An energy chain, 200 mm wide and 84 mm high, lies and glides beside a 12 m robot track. Four troughs in a row, at 3,000 mm pitch, guide it. Lengths count from the start of each 3,000 mm, heights from its floor's upper face.

- Brackets underneath at 750, 1,750 and 2,750 mm have M5 threads 80 mm either side of the middle. Nothing may catch the chain there.
- In the second trough, M8 screws from below hold the chain's end at 2,412.5 mm and a terminal box at 2,698 mm, each 60 mm either side of the middle. The box's cable glands leave downward at 2,618 mm, within 100 mm.
- From there on, glide bars are bolted inside both walls with M8 every 500 mm, from 250 mm, 74 mm up.
- The chain's upper run glides on its lower run, and past the fixed end on the bars: 84 to 168 mm up.
- The carriage passes 163 mm up, over the track-side wall only.
- Load: 180 N per metre; chips and coolant.
- 240 a year.

A long open channel under a light load is a job for folded sheet. I use 3 mm DC01, laser-cut, bent twice and powder-coated. Each piece is 2,998 mm long, which leaves a 2 mm gap at the joints.

It is 226 mm wide inside, so the chain has 13 mm either side. The walls end 138.5 mm above the floor: 54.5 mm up the side of the chain's upper run, so that they guide both runs, and about 25 mm under the carriage.

Only one trough needs the holes for the chain's end and the box, and only some need those for glide bars. I cut the full pattern in all four, so there is one part to make and stock, and any piece fits any place. The wall holes are 10 mm for M8, which lets the bars be lined up.

The six bracket holes are countersunk to 11.3 mm, nearly the sheet's full depth, so the screw heads lie flush under the chain.

The model, in CadQuery:

```python
"""Trough.

y runs along it, from the start of its 3,000 mm. x counts from the track's middle and z from the shop floor:
the trough's middle lies at x = -727, and its floor's upper face at z = 131.3.
"""

import math
import cadquery as cq

CLEAR = {3: 3.4, 4: 4.5, 5: 5.5, 6: 6.6, 8: 9, 10: 11, 12: 13.5, 16: 17.5, 20: 22, 24: 26}
SECTION = 3000
TRACK_Y = -1950
SHEET = 3
TROUGH_X, TROUGH_W, TROUGH_H, TROUGH_SHIFT, TROUGH_ARM_YS = -727, 232, 140, -550, (200, 1200, 2200)
TROUGH_SCREW = 80  # from the middle: two screws hold the trough on each arm, flush under the chain
GLIDE_BAR, GLIDE_BARS, GLIDE_PITCH = (40, 1494, 20), 4, 500  # past the fixed end the upper run glides on them, level with the lower run's top
DECK_Z = 510
CHAIN_PITCH = 91
CHAIN_H = 84
CHAIN_END_Y = -500
CHAIN_UPPER, CHAIN_BEND, CHAIN_LOWER = 16, 7, 54  # links in the upper run, hinges in the bend, links in the lower run
CHAIN_BRACKET_T = 20
CHAIN_Z, CHAIN_DROP = DECK_Z + CHAIN_BRACKET_T + CHAIN_H / 2, CHAIN_PITCH / math.tan(math.pi / 2 / CHAIN_BEND)
TROUGH_Z = CHAIN_Z - CHAIN_DROP - CHAIN_H / 2

CHAIN_FIXED_Y = CHAIN_END_Y + (CHAIN_LOWER - CHAIN_UPPER) * CHAIN_PITCH
CHAIN_SCREW = 60  # from the chain's middle
FEED_BOX_Y = CHAIN_FIXED_Y + 240
FEED_GLAND = 80
GLIDE_Z = TROUGH_Z + CHAIN_H - GLIDE_BAR[2] / 2
GLIDE_YS = [CHAIN_FIXED_Y + CHAIN_H / 2 + 3 * GLIDE_PITCH * (k + 0.5) for k in range(GLIDE_BARS)]


def trough_blank():
    radius = 4
    inside = (
        cq.Workplane("XY", origin=(TROUGH_X, 0, TROUGH_Z))
        .box(TROUGH_W - 2 * SHEET, SECTION, TROUGH_H + SHEET, centered=(True, False, False))
        .edges("|Y and <Z")
        .fillet(radius)
    )
    blank = (
        cq.Workplane("XY", origin=(TROUGH_X, 1, TROUGH_Z - SHEET))
        .box(TROUGH_W, SECTION - 2, TROUGH_H + SHEET / 2, centered=(True, False, False))
        .edges("|Y and <Z")
        .fillet(radius + SHEET)
        .cut(inside)
    )

    # Holes that the laser cuts.
    floor = cq.Workplane("XY", origin=(TROUGH_X, 0, TROUGH_Z))
    screws = [
        (s * CHAIN_SCREW, (y - TRACK_Y - TROUGH_SHIFT) % SECTION)
        for y in (CHAIN_FIXED_Y - CHAIN_PITCH / 2, FEED_BOX_Y)
        for s in (-1, 1)
    ]
    gland_y = (FEED_BOX_Y - FEED_GLAND - TRACK_Y - TROUGH_SHIFT) % SECTION
    first = (GLIDE_YS[0] - TRACK_Y - TROUGH_SHIFT) % GLIDE_PITCH
    glides = (
        cq.Workplane("YZ", origin=(TROUGH_X, 0, GLIDE_Z))
        .pushPoints([(first + y, 0) for y in range(0, SECTION, GLIDE_PITCH)])
        .circle((CLEAR[8] + 1) / 2)
        .extrude(TROUGH_W, both=True)
    )
    return (
        blank.copyWorkplane(floor)
        .pushPoints(screws)
        .hole(CLEAR[8])
        .copyWorkplane(floor)
        .pushPoints([(0, gland_y)])
        .hole(100)  # for the feed box's glands
        .cut(glides)
    )


result = (
    trough_blank()
    .copyWorkplane(cq.Workplane("XY", origin=(TROUGH_X, 0, TROUGH_Z)))
    .pushPoints([(s * TROUGH_SCREW, y - TROUGH_SHIFT) for y in TROUGH_ARM_YS for s in (-1, 1)])
    .cskHole(CLEAR[5], 11.3, 90)
)
```
